- The bone of a prosthetic hand's index finger, turned by a gear sector and covered by a silicone finger.
- Datum: the pivot's axis and the sector's middle plane.
- Sector: 7 mm thick, beside the bone. A side plate stands 11.2 mm from the middle plane.
- Shared with the sector, both pressed in: a pivot bush of 8.04 mm, and a 3 mm pin 10 mm below the pivot, 1 mm toward the thumb.
- Silicone finger: about 18 mm wide, centred 9.5 mm from the middle plane. Its midline runs through these points, toward the thumb and down: 1 and 35, 8 and 58, 26 and 68, 39 and 72 mm.
- Load: up to 130 N at the pad, 75 mm below the pivot. A second finger usually shares it, but this one may take it alone.
- 41° of swing, dry. 120 needed yearly.

The bone has two tasks at different depths: fill the gap beside the sector at the pivot, and lie in the middle of the silicone finger further down. It is milled from 7075 plate in one piece with a step.

Round the pivot it is 7.6 mm thick, from the sector's face to 0.1 mm short of the side plate, so bush and pin have a long seat. The bush's hole is 8.00 mm and the pin's 2.98 mm, both for a press fit. From 16 mm below the pivot only the outer 4 mm go on. That blade's middle lies 9.1 mm from the sector's middle plane, close to the silicone finger's centre.

The outline curves toward the thumb with the midline and ends 42 mm from the pivot in that direction. The weakest section is 24 mm below the pivot, where the blade is 9.2 mm deep. With the full 130 N on this finger, the stress is 130 x 51 / (4 x 9.2² / 6) = 117 MPa, well inside what 7075-T6 bears.

The model, in CadQuery:

```python
"""Index finger."""

import math
import cadquery as cq

TIGHT = 0.02


def polar(r, angle):
    return r * math.cos(math.radians(angle)), r * math.sin(math.radians(angle))


PLATE_GAP = 22.4
GRIP_X = -4
GRIP_S = 294
GRIP_TILT = 10
MODULE = 1
TEETH = 30
RACK_X = 6
SECTOR_T = 7
PIVOT_X = MODULE * TEETH / 2 + RACK_X
PIVOT_BUSH_D = 8
SECTOR_HUB = 6.3
DRIVE_PIN_R = 10
SECTOR_PIN = 264
FINGER_T = 4
FINGER = ((14.5, 320, 30), (11, 345, 14), (-6, 358, 24), (-37, 365.5, 2.4), (-37.5, 360, 2.4), (-6, 350.5, 16), (3, 340, 10), (5.5, 318, 30))  # x, s, corner radius
FORK_DEPTH = 16


def in_grip(x, s):
    """A point of the hand, as x and z about the middle between the pivots."""
    dx, dz = x - GRIP_X, GRIP_S - s
    cos, sin = polar(1, GRIP_TILT)
    return dx * cos - dz * sin, dx * sin + dz * cos


FINGER_OUT = PLATE_GAP / 2 - 0.1

# The finger's corners about its pivot
corners = []
for x, s, radius in FINGER:
    px, pz = in_grip(x, s)
    corners.append((px - PIVOT_X, pz, radius))

# Where the finger's front edge, aimed at (SECTOR_HUB, 0), leaves the round hub
lean = math.degrees(math.atan2(SECTOR_HUB - corners[0][0], -corners[0][1]))
neck = polar(SECTOR_HUB, -2 * lean)

piece = (
    cq.Workplane("XY", origin=(0, 0, SECTOR_T / 2))
    .moveTo(-SECTOR_HUB, 0)
    .threePointArc((0, SECTOR_HUB), neck)
    .polyline([c[:2] for c in corners], includeCurrent=True)
    .close()
    .extrude(FINGER_OUT - SECTOR_T / 2)
)

middle = (FINGER_OUT + SECTOR_T / 2) / 2
for x, y, radius in [*corners, (*neck, 10)]:
    piece = piece.edges("|Z").edges(cq.selectors.NearestToPointSelector((x, y, middle))).fillet(radius)

# Holes for bush and pin
piece = (
    piece.faces(">Z")
    .workplane(origin=(0, 0, 0))
    .hole(PIVOT_BUSH_D)
    .pushPoints([polar(DRIVE_PIN_R, SECTOR_PIN)])
    .hole(3 - TIGHT)
)

fork = (
    cq.Workplane("XY")
    .box(200, 100, 2 * (FINGER_OUT - FINGER_T))
    .translate((0, -FORK_DEPTH - 50, 0))
)

result = piece.cut(fork)
```
